In a cutaway engine display, a dummy seal sits under the upper shaft bearing. It only has to look like a seal, but it also stops the crank from rising. Measured down from the bearing's lower face, its 33 mm housing bore ends at 10 mm, and the crank's 15 mm boss rests at 10.3 mm. The boss must be stopped after 0.8 mm of lift. The shaft through the middle is 11.7 mm, with 0.3 mm of play in the bearing. The bearing's outer ring spans 27 to 32.8 mm in diameter. The front right quarter of housing and bearing is cut away, and the view must stay open there. Someone may lift the whole 900 g display by its shaft, which puts about 9 N on this part. Yearly need: 20.

The crank's lift sets the length: 10.3 less 0.8 leaves 9.5 mm, and the lower face then lies 0.5 mm inside the housing. A flexible seal would add drag and couldn't act as a stop, so this is a rigid ring of sintered PA12, printed with its bore upright.

The outside is 32.8 mm, for a glued seat with 0.2 mm of play. The bore is 12.6 mm, wider than the bearing's 12 mm, so that the bearing guides the shaft. The play in the two seats can put ring and bearing 0.2 mm out of line, and the bore gives 0.3 mm more room a side than the bearing's. A 12.2 mm bore would give only 0.1 mm more, and the shaft could then rub on this ring first. The boss overlaps the ring by 1.2 mm all round. Over the three quarters that remain, that is about 39 mm², so 9 N gives 0.2 MPa.

On the bearing side, a recess 1.5 mm deep leaves a rim 2 mm wide, which touches the outer ring only. The front right quarter is left out to continue the section. The cut's rounded corner leaves a sliver at the foot of the left-hand face, up to 0.8 mm thick and 2.5 mm high, which clears the shaft and leaves the view open.

The model, in CadQuery:

```python
"""Shaft seal. Z runs up from its own lower face, so the bearing's lower face is at Z = 9.5; the front is -Y."""

from math import radians, tan
import cadquery as cq

SEAT = 0.2
CUT_DIP, CUT_CORNER = 15, 4  # the window's floor falls toward the front
FAR = 200
BEARING_D = 33
SHAFT_SEAL_W = 9.5
SHAFT_D = 12  # the bearing's bore
SHAFT_ROOM = 0.6  # added to that bore, as the two glued seats can be 0.2 out of line


def turned(points):
    """A ring from its half section: (r, z) about Z."""
    return cq.Workplane("XZ").polyline(points).close().revolve(360, (0, 0, 0), (0, 1, 0))


def opened(part, start):
    """The piece less its upper front sector, from x = start on."""
    sector = (
        cq.Workplane("YZ", origin=(start, 0, 0))
        .polyline([(0, 0), (0, FAR), (-FAR, FAR), (-FAR, -FAR * tan(radians(CUT_DIP)))])
        .close()
        .extrude(2 * FAR)
        .faces("<X")
        .edges("<Z")
        .fillet(CUT_CORNER)
    )
    return part.cut(sector)


# A rigid dummy that clears the shaft and seals nothing
inner, outer = (SHAFT_D + SHAFT_ROOM) / 2, (BEARING_D - SEAT) / 2

result = opened(turned([(inner, 0), (outer, 0), (outer, SHAFT_SEAL_W), (outer - 2, SHAFT_SEAL_W),
                        (outer - 2, SHAFT_SEAL_W - 1.5), (inner, SHAFT_SEAL_W - 1.5)]), 0)
```
